We sell a toy drone set from open shelves and need its box, 100,000 a year. It is the cheapest item in the set, and it should arrive flat.

- Contents: a drone 133 x 133 x 40 mm, a remote 137 x 95 x 54 mm and a charger 17 x 42 x 8 mm, about 200 g in all.
- Leave some room for an inner tray, which is designed separately.
- Shelf space: 185 mm wide, 120 mm deep, 185 mm high.
- Customers should be able to open and close it again without tearing it.
- Small items must not slip out at the corners.
- Storage and sale are indoors and dry.

A 200 g load needs no corrugated board, so the box is one blank of 0.5 mm card. It is cut and creased on a steel-rule die, glued along one seam and delivered flat.

Outside it measures 165 x 109 x 164 mm. Drone and remote stand one behind the other and take 40 + 54 = 94 mm of the depth. About 14 mm is left for the tray, and there is room at the sides for the charger.

A 14 mm flap closes the glued seam. Top and bottom each have a lid with an 18 mm tuck, so either end opens and closes without tape. The top lid hinges at the front and the bottom one at the back. Inside each lid two dust flaps, 40 mm long, fold in from the sides and close the corners against small parts.

The part in build123d (millimetres):

```python
"""Carton."""

from build123d import *

CARTON, CARD, CREASE_R = (165, 109, 164), 0.5, 0.5
GLUE_FLAP, TUCK, DUST_FLAP = 14, 18, 40


def carton_folds():
    """Each run of card as (plane, corners of its middle line, from, to along the plane's normal)."""
    (w, d, h), t, edge = CARTON, CARD, CARD + CREASE_R
    x, y0, y1, lap = w / 2 - t / 2, t / 2, d - t / 2, t + 0.1
    low, high = 2 * edge, h - 2 * edge
    dust = [(Plane.XZ, [(s * x, start), (s * x, z), (s * (x - DUST_FLAP), z)], edge + 1 - d, -edge - 1) for s in (1, -1) for start, z in ((low, t / 2 + lap), (high, h - t / 2 - lap))]
    return [
        (Plane.XY, [(x - edge, y1), (-x, y1), (-x, y0), (x, y0), (x, y1 - lap - edge + t / 2)], low, high),
        (Plane.XY, [(x, y1 - lap - edge), (x, y1 - lap), (x - GLUE_FLAP, y1 - lap)], low, high - TUCK),
        (Plane.YZ, [(y0, high), (y0, h - t / 2), (y1 - lap, h - t / 2), (y1 - lap, h - TUCK)], edge + t - w / 2, w / 2 - edge - t),
        (Plane.YZ, [(y1, low), (y1, t / 2), (y0 + lap, t / 2), (y0 + lap, TUCK)], edge + t - w / 2, w / 2 - edge - t),
        *dust,
    ]


with BuildPart() as carton:
    for plane, corners, start, end in carton_folds():
        with BuildSketch(plane.offset(start)):
            with BuildLine():
                FilletPolyline(*corners, radius=CREASE_R + CARD / 2)
            trace(line_width=CARD)
        extrude(amount=end - start, dir=plane.z_dir)

result = carton.part
```
